An unmanned aircraft has a large removable hatch in its back, and this part joins the fixed skin to the hatch's front edge and receives the hatch's screws. With x from the centreline and y from the nose tip, the 0.5 mm skin ends at y 1589 and the 0.5 mm hatch begins at y 1591, flush with it; six M4 screws stand at x ±110, ±290 and ±500, y 1602, the surface falls by about 110 mm from the middle to x ±667, and similar supports along the hatch's sides begin at y 1613. Air at up to 250 km/h tries to lift the hatch, crews open it from outside in salt air with no hand behind the screws, and three of these parts are needed a year.

The strip has to follow a curved skin and hold threads that nobody can reach from behind. It is cut flat, to its developed outline, from 5052-H32, which stands up to salt air, and is held against the skin while the epoxy cures. It needs no press: the skin's radius along the strip is over 1 m, so 1 mm sheet bends to it under at most 70 000 × 0.5 / 1000 = 35 MPa, against a yield of about 190 MPa, and would spring flat again out of a tool of that shape.

It is 44 mm wide: 21 mm lies under the fixed skin as a bond face, and 21 mm under the hatch as its seat. Its upper face lies 0.57 mm below the outer surface, so the 0.5 mm skin and its bond line finish flush. The six 5.4 mm holes take M4 clinch nuts. Their shanks are 0.9 mm long, so 1 mm sheet is just thick enough to hold them. The holes stand 10 mm from the free edge. The strip ends at x ±667 and y 1612, 1 mm short of the side supports.

The model, in FreeCAD:

```python
"""Front strip. The land on which the hatch's front edge lies."""

import math
import FreeCAD as App
import Part
from FreeCAD import Vector

CHORD_Z = 735  # the body's chord plane above the floor
ROOT_X, TIP_X = 1480, 3360  # wing root seam, winglet seam
KINK_X = 1144  # 0.32 of the half span
BODY_FRONT = [(0, 0), (55, 19), (115, 78), (190, 190), (335, 450), (573, 900), (845, 1400), (KINK_X, 1795), (ROOT_X, 2100)]  # x, leading edge
BODY_BACK = [(0, 3260), (300, 3240), (560, 3130), (770, 2970), (900, 2885), (1030, 2850), (1200, 2885), (ROOT_X, 3030)]  # x, trailing edge
BODY_TOP = [(0, 288), (150, 272), (380, 218), (700, 135), (950, 92), (1200, 75), (ROOT_X, 68)]  # x, crown above the chord
BODY_BELLY = [(0, 225), (380, 190), (700, 118), (950, 74), (1200, 58), (ROOT_X, 52)]  # x, belly below the chord
WING_TIP = (3455, 4015, 39, 29)  # leading edge, trailing edge, crown, belly
ROOT_WASHOUT = 16  # trailing edge above leading edge
HUMP_FOOT = 620  # half width at which the hump has run out
HUMP = [(1620, 0, 300, 2.0), (2000, 58, 300, 2.3), (2410, 200, 335, 2.7), (2700, 370, 375, 3.3), (2950, 462, 378, 3.5), (3120, 455, 345, 3.5), (3290, 345, 270, 3.2)]  # y, height, half width, fullness
INLET_FROM, INLET_TO = (330, 2400), (205, 2660)  # the recess in each flank
INLET_HALF, INLET_DEPTH, INLET_LIP = 105, 75, 70
BODY_SKIN = 0.5
RIM_SHEET = 1.0
BOND = 0.12  # epoxy line
BODY_EDGE = BODY_SKIN + BOND / 2  # half a trailing edge: the skins meet there, behind a bead of thickened epoxy
RIM_DEPTH = BODY_SKIN + 0.07
RIM_HALF = 22  # a rim reaches so far each way from the middle of the 2 mm gap between skin and hatch
SCREW_IN = 12  # hatch screws from the middle of that gap
HATCH_FRONT_Y = 1590
HATCH_HALF = 645


def spline(rows, first=None, last=None, column=1):
    """A smooth function through (x, value) rows, with the given end slopes."""
    xs, ys = [r[0] for r in rows], [r[column] for r in rows]
    steps = [b - a for a, b in zip(xs, xs[1:])]
    rates = [(b - a) / h for a, b, h in zip(ys, ys[1:], steps)]
    slopes = [rates[0] if first is None else first, *rates[1:], rates[-1] if last is None else last]
    for _ in range(40):
        for k in range(1, len(xs) - 1):
            slopes[k] = (steps[k] * (3 * rates[k - 1] - slopes[k - 1]) + steps[k - 1] * (3 * rates[k] - slopes[k + 1])) / (2 * (steps[k - 1] + steps[k]))

    def value(x):
        k = min(max(sum(a <= x for a in xs) - 1, 0), len(steps) - 1)
        t = min(max((x - xs[k]) / steps[k], 0), 1)
        inside = (1 + 2 * t) * (1 - t) ** 2 * ys[k] + t * t * (3 - 2 * t) * ys[k + 1] + t * (1 - t) * steps[k] * ((1 - t) * slopes[k] - t * slopes[k + 1])
        return inside + min(x - xs[0], 0) * slopes[0] + max(x - xs[-1], 0) * slopes[-1]

    return value


def mix(a, b, t):
    return a + (b - a) * t


def ease(t):
    t = min(max(t, 0), 1)
    return t**3 * (10 - 15 * t + 6 * t * t)


def spaced(a, b, count):
    return [mix(a, b, k / (count - 1)) for k in range(count)]


def aerofoil(u, crown, belly, edge):
    """Height over the chord at u * u of it: NACA thickness on a reflexed camber line."""
    s = u * u
    thick = 2.969 * abs(u) - 1.26 * s - 3.516 * s**2 + 2.843 * s**3 - 1.036 * s**4
    camber = 7.8 * s * (1 - s) * (0.85 - s)
    return math.copysign(1, u) * (thick * (crown + belly) / 2 + edge * s * s) + camber * (crown - belly) / 2


WING_ROOT = (BODY_FRONT[-1][1], BODY_BACK[-1][1], BODY_TOP[-1][1], BODY_BELLY[-1][1])
WING_SPAN = TIP_X - ROOT_X
WING_RATES = [(b - a) / WING_SPAN for a, b in zip(WING_ROOT, WING_TIP)]
BODY_LINES = [spline(rows, 0, rate) for rows, rate in zip((BODY_FRONT, BODY_BACK, BODY_TOP, BODY_BELLY), WING_RATES)]
HUMP_LINES = [spline(HUMP, 0, column=k) for k in (1, 2, 3)]


def body(x, u):
    front, back, crown, belly = (line(abs(x)) for line in BODY_LINES)
    return x, mix(front, back, u * u), CHORD_Z + ROOT_WASHOUT * ease((abs(x) - 700) / 900) / ease((ROOT_X - 700) / 900) * u * u + aerofoil(u, crown, belly, BODY_EDGE)


def humped(x, u):
    """The body with the engine hump and its two inlet recesses."""
    x, y, z = body(x, u)
    if u <= 0 or y <= HUMP[0][0] or abs(x) >= HUMP_FOOT:
        return x, y, z
    height, half, fullness = (line(y) for line in HUMP_LINES)
    run = (y - INLET_FROM[1]) / (INLET_TO[1] - INLET_FROM[1])
    across = (abs(x) - mix(INLET_FROM[0], INLET_TO[0], min(run, 1.2))) / INLET_HALF
    recess = INLET_DEPTH * ease(run) * ease(1 - (y - INLET_TO[1]) / INLET_LIP) * max(1 - across**2, 0) ** 3
    return x, y, z + height * math.exp(-((abs(x) / half) ** fullness)) * (1 - (x / HUMP_FOOT) ** 8) ** 3 - recess


def outward(surface, at, u):
    span = Vector(*surface(at + 0.01, u)) - Vector(*surface(at - 0.01, u))
    normal = span.cross(Vector(*surface(at, u + 1e-7)) - Vector(*surface(at, u - 1e-7)))
    return normal.normalize()


def under(surface, at, u, depth):
    """The point of that section which lies so deep under the surface."""
    normal = outward(surface, at, u)
    flat = Vector(0, normal.y, normal.z)
    return Vector(*surface(at, u)) - flat * (depth / flat.dot(flat))


def u_at(surface, at, y):
    front, back = surface(at, 0)[1], surface(at, 1)[1]
    return math.sqrt(max(y - front, 0) / (back - front))


def contour(points):
    curve = Part.BSplineCurve()
    curve.interpolate(Points=points, Parameters=[float(k) for k in range(len(points))])
    return curve.toShape()


def layer(surface, stations, us, outer, inner):
    """What lies between two depths under a surface, lofted through its sections; us gives each station's points."""
    wires = []
    for at in stations:
        section = us(at)
        a = [under(surface, at, u, outer) for u in section]
        b = [under(surface, at, u, inner) for u in section]
        wires.append(Part.Wire([
            contour(a),
            Part.LineSegment(a[-1], b[-1]).toShape(),
            contour(b),
            Part.LineSegment(b[0], a[0]).toShape(),
        ]))
    return Part.makeLoft(wires, True, False, False, 8)


HUMP_STATIONS = spaced(-760, 760, 77)


def hump_points(x):
    return [u_at(body, x, y) for y in spaced(1440, body(x, 1)[1], 90)]


def hole(x, y, d, reach=6):
    """A cutter square to the surface there, reaching so far each way."""
    u = u_at(humped, x, y)
    normal = outward(humped, x, u)
    return Part.makeCylinder(d / 2, 2 * reach, Vector(*humped(x, u)) - normal * reach, normal)


HATCH_SCREWS = [(side * x, HATCH_FRONT_Y + SCREW_IN) for x in (110, 290, 500) for side in (1, -1)]

blank = layer(humped, HUMP_STATIONS, hump_points, RIM_DEPTH, RIM_DEPTH + RIM_SHEET)
keep = Part.makeBox(2 * (HATCH_HALF + RIM_HALF), 2 * RIM_HALF, 2000, Vector(-HATCH_HALF - RIM_HALF, HATCH_FRONT_Y - RIM_HALF, 0))
part = blank.common(keep)
part = part.cut([hole(x, y, 5.4) for x, y in HATCH_SCREWS])

result = part
Part.show(result)
```
